Two adults sit side by side on each bench of an open cart, and this is the soft core of the bench's cushion. It lies on a flat board of 1052 x 403 mm with 74 mm corner radii, between side plates 1062 mm apart, and a 1 mm cover is stretched over it and fixed to the board's edge. The seat surface should be 100 to 125 mm above the board, and the load is 1500 N for the pair. Rain can blow in, and the yearly need is 120.

The core has the board's outline, 1052 x 403 mm with 74 mm corners, so the cover runs straight down from foam to board. With the cover on, 4 mm remain to each side plate.

It is 112 mm thick, so the covered seat lies 113 mm above the board, within the height asked for. A sitter's 750 N on about 0.4 × 0.35 m is only 5.4 kPa, so thickness and softness are chosen for comfort and not for strength.

The upper edge is rounded to 41 mm all round. That spares the thighs at the front and lets the cover turn over the edge without a crease. A flat sheet won't do for the cover, though. From the centre of a corner's arc down to the foam's underside it runs 33 + 64 + 71 = 168 mm, so its quarter circle is 264 mm long there, and the corner takes up only 116 mm. The cover's corners must be cut and sewn to shape, and their seams sealed against the rain.

I have it foamed in a two-part mould. This repeats the round edge on every piece, which cutting from block would not do easily, and the flat underside gives the mould a simple parting face.

The model, in build123d:

```python
"""Cushion foam. z runs up from the underside of the 12 mm board, so the foam lies from z = 12 to z = 124."""

import math
from build123d import *

Z = Vector(0, 0, 1)
CUSHION = (1054, 405, 125, 75, 42)
PLY, VINYL = 12, 1


def trail(corners, closed=False):
    """Lines through the corners, with an arc at each that has a radius."""
    points, spans = [Vector(c[0], c[1]) for c in corners], []
    for k, (corner, p) in enumerate(zip(corners, points)):
        if len(corner) < 3 or corner[2] <= 0:
            spans.append((p,))
            continue
        a, b = (points[k - 1] - p).normalized(), (points[(k + 1) % len(points)] - p).normalized()
        half, r = math.radians(a.get_angle(b)) / 2, corner[2]
        spans.append((p + a * (r / math.tan(half)), p + (a + b).normalized() * (r / math.sin(half) - r), p + b * (r / math.tan(half))))
    edges = []
    for span, after in zip(spans, spans[1:] + [spans[0] if closed else None]):
        if len(span) == 3:
            edges.append(Edge.make_three_point_arc(*span))
        if after and (after[0] - span[-1]).length > 1e-6:
            edges.append(Edge.make_line(span[-1], after[0]))
    return Wire(edges)


def anticlockwise(corners):
    corners = list(corners)
    return corners if sum(a[0] * b[1] - a[1] * b[0] for a, b in zip(corners, corners[1:] + corners[:1])) > 0 else corners[::-1]


def shifted(corners, by, closed=False):
    """The parallel line, so far to the left."""
    points, out = [Vector(c[0], c[1]) for c in corners], []
    for k, (corner, p) in enumerate(zip(corners, points)):
        a, b = (p - points[k - 1]).normalized(), (points[(k + 1) % len(points)] - p).normalized()
        if not closed:
            a, b = (b if k == 0 else a), (a if k == len(points) - 1 else b)
        q = p + Z.cross(a + b) * (by / (1 + a.dot(b)))
        out.append((q.X, q.Y, *(r - by * math.copysign(1, a.cross(b).Z) for r in corner[2:])))
    return out


def outline(corners, inset=0):
    return Face(trail(shifted(anticlockwise(corners), inset, True), True))


def rectangle(u0, u1, v0, v1, r=0):
    return [(u, v, r) if r else (u, v) for u, v in ((u0, v0), (u1, v0), (u1, v1), (u0, v1))]


def centred(width, height, r=0):
    return rectangle(-width / 2, width / 2, -height / 2, height / 2, r)


def level(z=0):
    return Plane.XY.offset(z)


def upholstery(size, under=0, below=0):
    """The shape of a cushion or backrest, so far under its outside."""
    width, depth, height, corner, edge = size
    with BuildPart() as body:
        extrude(level(-below) * outline(centred(width, depth, corner), under), amount=height + below - under)
        fillet(body.edges().group_by(Axis.Z)[-1], edge - under)
    return body.part


size = CUSHION

with BuildPart() as foam:
    add(upholstery(size, VINYL))
    split(bisect_by=level(PLY))

result = foam.part
```
